A robot's fingertip is made of two aluminium plates, 0.91 mm thick, held 9 mm apart by this part and a 3 mm tubular rivet through it. A 0.6 mm polyester strand is hitched round its middle and closes the finger, pulling with up to 96 N. The straight leg of a return spring, 0.5 mm wire, also presses on it. Rubber pads begin 5 mm from the rivet's axis, and the strand must pass clear of them. The fingertip should be light, as it sits at the far end of the arm. Each hand has three, so the year's need is 300.

Setting the rivet squeezes the plates together, so the spacer has to be a stiff tube with square ends. I turn it from aluminium 6061-T6, which is light and firm enough for the spring's wire to rest on.

It is 9 mm long, which sets the gap directly. The bore of 3.1 mm lets the rivet pass. At 5 mm outside, the strand's outer side lies 3.1 mm from the axis, nearly 2 mm short of the pads. Taken as a beam over its full 9 mm, 96 N in the middle gives 216 N mm and about 21 MPa, so the tube carries the pull without help from the rivet. The end chamfers are only 0.15 mm, to leave a broad seat for the plates.

The part in CadQuery (millimetres):

```python
"""Tip spacer."""

import cadquery as cq

RIVET_HOLE = 3.1
TIP_GAP = 9
TIP_IN = TIP_GAP / 2
TIP_SPACER_D = 5


def bush(bore, d, start, end, edge):
    """A round bush along Z, with the round edges of both end faces chamfered."""
    return (
        cq.Workplane("XY", origin=(0, 0, start))
        .circle(d / 2)
        .circle(bore / 2)
        .extrude(end - start)
        .faces("<Z or >Z")
        .edges()
        .chamfer(edge)
    )


result = bush(RIVET_HOLE, TIP_SPACER_D, start=-TIP_IN, end=TIP_IN, edge=0.15)
```
